Please design the reinforcement that carries a drive unit on the side wall of our robot. The wall is 2.5 mm aluminium sheet. Take the wheel axis as datum: the wall's lower edge is 46 mm below it, and a welded rail begins 139 mm above it. The drive unit goes in from outside. Its body is 60 mm square, and its round flange, 98 mm across, is held by four M6 screws at ±41 mm fore and aft and ±15 mm up and down, into threads in the wall. The wheel's middle plane is 48 mm outside the wall, and the tyre's flank 18 mm. The wheel carries 200 N standing, three times that on bumps, and up to 34 N m of drive torque. Wet grass and paint reach it. 600 a year.

On a bump the wheel bends the wall with 600 × 0.048 = 29 N m, too much to put into 2.5 mm sheet at four screws. A welded doubler of 6 mm 5052 is (6 / 2.5)³ = 14 times as stiff as the wall, and spreads the load over 148 × 177 mm of it. It leaves 12 mm to the tyre.

The flange reaches 49 mm below the axis, 3 mm past the wall's edge, so the plate, 228 mm high, runs on below the wall and gives it a full seat. Its top stops 8 mm short of the rail, which leaves room to weld. The 60.6 mm square opening passes the drive's body and locates it within 0.3 mm a side. The screw holes are 6.6 mm. A 100 × 50 mm window above saves about 80 g. Everything is a flat outline, so the laser finishes it in one cut.

CAD program (OpenSCAD, mm):

```openscad
// Drive plate. Doubler on the side wall; z is its thickness, the origin lies on the axle.

$fn = 96;

DRIVE_PLATE_T = 6;
DRIVE_PLATE_HALF = 74;
DRIVE_PLATE_Z = [48, 276];
TYRE_D = 290;
AXLE_Z = TYRE_D / 2;
GEAR_SQUARE = 60;
FLANGE_HOLES = [for (x = [-41, 41], y = [-15, 15]) [x, y]];
CLEAR_M6 = 6.6;
eps = 0.01;

low = DRIVE_PLATE_Z[0] - AXLE_Z;
high = DRIVE_PLATE_Z[1] - AXLE_Z;

module rounded_rectangle(size, r) {
    offset(r = r)
        square([size[0] - 2 * r, size[1] - 2 * r], center = true);
}

module bore(points, d, depth) {
    for (p = points)
        translate([p[0], p[1], -eps])
            cylinder(d = d, h = depth + 2 * eps);
}

difference() {
    linear_extrude(height = DRIVE_PLATE_T)
        difference() {
            translate([0, (low + high) / 2])
                rounded_rectangle([2 * DRIVE_PLATE_HALF, high - low], 4);
            square(GEAR_SQUARE + 0.6, center = true);
            translate([0, 90])
                rounded_rectangle([100, 50], 12);
        }
    bore(FLANGE_HOLES, CLEAR_M6, DRIVE_PLATE_T);
}
```
